A drone's battery slides in from the tail on a flat tray. Just inside the rear bulkhead, a rail must catch the tray's right edge and pass it to the next rail.

Positions are from the fuselage's centre plane, the bulkhead's inner face (forward) and the floor's top (up).

- Tray: 2 mm thick, edge 39 mm out, underside 8 mm up when running. Its nose tapers to 33 mm out over the front 20 mm.
- It enters over a sill 4.5 mm high, at an uncertain height, and must be free to lift 1.7 mm anywhere along the rail.
- The next rail begins 166 mm forward, its mouth open from 7 to 12.5 mm up.
- Floor holes for 2.2 mm screws from below: 39.5 mm out, 44 and 152 mm forward.
- Battery and straps reach 34.5 mm out above the tray. The fuselage wall is 45 mm out.
- Load: about 10 N, sliding, with dust.
- 60 a year.

This rail is a funnel first and a support second. Sintered PA12 gives the changing groove in one piece, and left bare it lets the tray slide.

The groove runs from 8 to 12 mm above the floor. A 2 mm tray therefore has 2 mm of lift, more than the 1.7 mm needed. Over the last 32 mm the ledge drops to 3.5 mm, 1 mm below the sill, and the roof rises to 16.5 mm. The tray cannot butt against the ledge as it comes over the sill.

The side wall is 1.6 mm thick and stands 0.5 mm off the tray's edge. The lips reach in to 36.6 mm, which gives 2.4 mm of overlap and stays clear of the straps. Two blocks under the groove take the screws in 1.7 mm pilot holes.

CAD program (CadQuery, mm):

```python
"""Right entry guide, drawn where it sits in the drone: centre plane at x = 0, right side at -x, nose toward -y.
The rear bulkhead's inner face is at y = 324 and the floor's top at z = 209."""

import cadquery as cq

STATION = 335  # middles of the two bulkheads, before and behind the drone's middle
BELLY_Z = 208
PLAY = 0.5
PILOT = 1.7  # for 2.2 tapping screws
BOSS_D = 8
BULK_T = 22
KEEL_T = 1
FLOOR_Z = BELLY_Z + KEEL_T
BULK_Y = STATION - BULK_T / 2  # the bulkheads' inner faces
TRAY_T = 2
TRAY_Z = 217
TRAY_W = 39
TRAY_TOP = TRAY_Z + TRAY_T
GUIDE_Y = (-146, 158)
GUIDE_LIP_X = 36.6
GUIDE_SCREW_X = 39.5
GUIDE_WALL = 1.6
ENTRY_SCREW_Y, ENTRY_L, ENTRY_FLARE, ENTRY_LIFT = (172, 280), 32, 4.5, 2  # the rear guides open like a funnel, and leave room to lift the tray


def along(x):
    """Workplane along the fuselage: (y, z), facing left."""
    return cq.Workplane("YZ", origin=(x, 0, 0))


def rail(rows, screws):
    """Grooved rail for the tray's left edge, through rows of y, height of the ledge and height of the roof."""
    floor = TRAY_W + PLAY
    band = lambda k, depth: [*((row[0], row[k]) for row in rows), *((row[0], row[k] + depth) for row in reversed(rows))]
    wall = [(rows[-1][0], FLOOR_Z), (rows[0][0], FLOOR_Z), *((y, roof + GUIDE_WALL) for y, _, roof in rows)]
    guide = along(floor).polyline(wall).close().extrude(GUIDE_WALL)
    for lip in (band(1, -GUIDE_WALL), band(2, GUIDE_WALL)):
        guide = guide.union(along(floor).polyline(lip).close().extrude(GUIDE_LIP_X - floor))
    seats = cq.Workplane("XY", origin=(0, 0, FLOOR_Z)).pushPoints([(GUIDE_SCREW_X, y) for y in screws])
    bosses = seats.box(2 * (GUIDE_SCREW_X - GUIDE_LIP_X), BOSS_D, TRAY_Z - FLOOR_Z, centered=(True, True, False))
    pilots = seats.circle(PILOT / 2).extrude(6.5)
    return guide.union(bosses).cut(pilots)


def make_left_entry_guide():
    """Its ledge starts below the sill, so that it picks the tray up at whatever height it comes through the bulkhead."""
    end, roof = BULK_Y - PLAY, TRAY_TOP + ENTRY_LIFT
    return rail([(GUIDE_Y[1] + PLAY, TRAY_Z, roof), (end - ENTRY_L, TRAY_Z, roof), (end, TRAY_Z - ENTRY_FLARE, roof + ENTRY_FLARE)], ENTRY_SCREW_Y)


result = make_left_entry_guide().mirror("YZ")
```
